An upright syringe lifts the lid of a teaching box. This part keeps its barrel from being pulled up, and steadies the plunger. Quantity: 2,000 a year.

Datum: the wall's inner face, level with the top of the barrel's finger flange, opposite the syringe's axis; in mm. The axis is 9 from the wall. The flange is 24 along the wall and 15 across. The wall, 3 thick, has two slots centred 2 up and 11.25 to either side, each 5.5 long and 3.25 high, closing to 2.8 at the ends.

The plunger has crossed ribs 11.8 wide and slides 41 upward. Its thumb disc, 13.5 across, comes down to 8.6 above the flange. For 10 below the disc the ribs are only 8 wide; they reach full width 23 below it. The part is fitted by hand after the syringe, with no tools or glue, and may reach 34 from the wall.

A pupil may tug the plunger up with 15 N. The lid pushes it sideways with about 0.2 N.

Since the syringe is already standing when this goes in, the shape has to be a U that slides round the plunger and into the wall. Laser-cut 3 mm MDF suits it: one flat outline, tabs included.

The opening is 12.4 mm wide, which leaves 0.3 mm on each side of the ribs, and its round end is centred on the syringe's axis. With the plunger down, the ribs' 8 mm waist stands in the opening with 2.2 mm on each side, and the barrel steadies the full ribs below. Outside, the U is 32 mm wide and 25 mm deep, so 9.8 mm of board runs all the way round and covers nearly 6 mm of the flange at each end. It lies 0.5 mm above the flange and 5.1 mm below the lowered disc.

Two tabs, 5.4 mm wide with nibs to 5.8 mm, press into the slots. Their roots are the weak section. With 15 N at the flange's far edge, 16.5 mm out, they see 248 N mm / 16.2 mm³ = 15 MPa, against the 23 MPa I expect of this board.

The part in CadQuery (millimetres):

```python
"""Bracket. A U round the lift plunger, which lies over the barrel's flange; y = 0 is the wall's inner face, and the tabs point along +y into the wall.
z = 0 is the bracket's underside, 0.5 above the top of the flange."""

import math

import cadquery as cq

SHEET = 3  # set to each batch of MDF as measured; the tabs follow, and the wall's slots must be cut to match
GRIP = 0.3  # over its two nibs a tab is this much wider than its slot; they crush and hold without glue
TAB_PLAY = 0.1  # beside the nibs it is this much narrower, so that a hand can press it in
NIB_RADIUS = 1.5
LEAD_IN = 0.8  # chamfer that starts a tab in its slot
RIB_SPAN = 11.8
BRACKET_WIDTH, BRACKET_DEPTH = 32, 25
BRACKET_TAB, BRACKET_TAB_PITCH = 5.5, 22.5
LIFT_FROM_WALL = BRACKET_DEPTH - BRACKET_WIDTH / 2
RIB_PLAY = 0.3
OPENING_WIDTH = RIB_SPAN + 2 * RIB_PLAY
OPENING_DEPTH = LIFT_FROM_WALL + OPENING_WIDTH / 2


def press_tab(length):
    """A tab for a slot of that length, with a crush nib on each flank and a lead-in at its tip."""
    flank = (length - TAB_PLAY) / 2
    crest = (length + GRIP) / 2
    middle = (SHEET - LEAD_IN) / 2
    reach = math.sqrt(NIB_RADIUS**2 - (NIB_RADIUS - (crest - flank)) ** 2)
    return (
        cq.Workplane("XY")
        .moveTo(-flank, 0)
        .lineTo(flank, 0)
        .lineTo(flank, middle - reach)
        .threePointArc((crest, middle), (flank, middle + reach))
        .lineTo(flank, SHEET - LEAD_IN)
        .lineTo(flank - LEAD_IN, SHEET)
        .lineTo(LEAD_IN - flank, SHEET)
        .lineTo(-flank, SHEET - LEAD_IN)
        .lineTo(-flank, middle + reach)
        .threePointArc((-crest, middle), (-flank, middle - reach))
        .close()
        .extrude(SHEET)
    )


bracket = (
    cq.Workplane("XY")
    .moveTo(-BRACKET_WIDTH / 2, 0)
    .lineTo(-BRACKET_WIDTH / 2, -LIFT_FROM_WALL)
    .threePointArc((0, -BRACKET_DEPTH), (BRACKET_WIDTH / 2, -LIFT_FROM_WALL))
    .lineTo(BRACKET_WIDTH / 2, 0)
    .lineTo(OPENING_WIDTH / 2, 0)
    .lineTo(OPENING_WIDTH / 2, -LIFT_FROM_WALL)
    .threePointArc((0, -OPENING_DEPTH), (-OPENING_WIDTH / 2, -LIFT_FROM_WALL))
    .lineTo(-OPENING_WIDTH / 2, 0)
    .close()
    .extrude(SHEET)
)
for x in (-BRACKET_TAB_PITCH / 2, BRACKET_TAB_PITCH / 2):
    bracket = bracket.union(press_tab(BRACKET_TAB).translate((x, 0, 0)))  # the tabs in the wall

result = bracket
```
